When a drone's wing is pushed home, a sprung 4 mm pin in the fuselage must drop into a part that sticks out of the wing's root. Datum: the pin's axis, with the wing home.

- The wing's root rib has its outboard face 17.7 mm outboard of the axis. The part passes through a slot in it, 18 mm wide and 5.8 high, centred on the axis. Between this rib and the axis, the fuselage's own rib has a slot of the same size in line with it.
- Outboard of the rib, a flat anchor has three M3 threads, 23.7 mm outboard of the axis and 20, 33 and 46 mm behind it. A bar of 44 x 9 mm clamps the part onto it.
- Wings come out up to 0.75 mm off, fore and aft as well as in and out. This must be adjustable once, before clamping, so that no play remains.
- Pull: 150 N outward, if someone carries the aircraft by a wing.
- Annual quantity: 300.

Adjustment is the main demand, so the plate floats until it is clamped. A wing that is 0.75 mm off both fore and aft and in or out needs 1.06 mm on the slant. Screw holes of 4.5 mm for the M3 screws would give only 0.75 mm, and miss that by 0.31 mm. So the three holes are 5.5 mm, which gives 1.25 mm all round and covers the pin's clearance too. The 16 mm tongue has 1 mm to each side in the rib's slot, and the plate's foot stays 0.75 mm off the rib, so neither stops it within the 0.75 mm needed each way.

It is an L cut by laser from 4 mm 7075: a foot 63 mm long under the clamp bar, and a tongue that ends 8 mm beyond the pin. The holes are drilled. The pin's hole is 4.3 mm, so that the pin drops in freely. To leave no play from these 0.3 mm, the tongue's end is pushed outward from inside the fuselage until the hole bears on the pin, and held there while the bar is clamped. The tongue's corners are cut back by 2.5 mm to find the slot in the fuselage.

The pull acts 33 mm ahead of the middle screw. It bends the foot at its nearest screw by 43 MPa, and loads that screw with 150 / 3 + 150 x 33 / 26 = 240 N. At a friction of 0.15 that needs 1,600 N of clamping, which an M3 gives.

The model, in CadQuery:

```python
"""Lock plate. The wing's tongue, into which the plunger in the pod drops. It floats on its three screws until the lock bar clamps it.
The origin is the wing root's leading edge, with x forward and y outboard; the pin's axis is at x = -118, y = -12."""

import cadquery as cq

HEAVY_PLY = 4
GASKET_GAP = 2
ROOT_GAP = 0.3
RIBS = (HEAVY_PLY + GASKET_GAP - ROOT_GAP, 168, 309, 344, 483, 650, 810, 988)  # outer faces
LOCK_X = -118
LOCK_Y = -12
LOCK_T = 4
LOCK_W = 16
LOCK_FLOAT = 0.75  # each way, and the foot's gap to the root rib
LOCK_HOLE_D = 5.5  # for M3 screws: both ways at once take 1.06 on the slant, and the pin's clearance adds to it
LATCH_PIN = 4
BAR, BAR_X, BAR_Y, BAR_PITCH = (44, 9, 13), -151, RIBS[0] + 6, 13


def bar_screws():
    return [BAR_X + k * BAR_PITCH for k in (-1, 0, 1)]


def lock_plate_holes():
    """x, y and diameter: for the plunger's pin, and for the three screws."""
    return [(LOCK_X, LOCK_Y, LATCH_PIN + 0.3), *((x, BAR_Y, LOCK_HOLE_D) for x in bar_screws())]


front, back, inner, outer = LOCK_X + LOCK_W / 2, BAR_X - BAR[0] / 2, RIBS[0] + LOCK_FLOAT, BAR_Y + 6
lock = (
    cq.Workplane("XY")
    .polyline([(front, outer), (back, outer), (back, inner), (front - LOCK_W, inner), (front - LOCK_W, LOCK_Y - 8), (front, LOCK_Y - 8)])
    .close()
    .extrude(LOCK_T)
    .edges("|Z and <Y")
    .chamfer(2.5)
)
for x, y, diameter in lock_plate_holes():
    lock = lock.cut(cq.Workplane("XY").center(x, y).circle(diameter / 2).extrude(LOCK_T))

result = lock
```
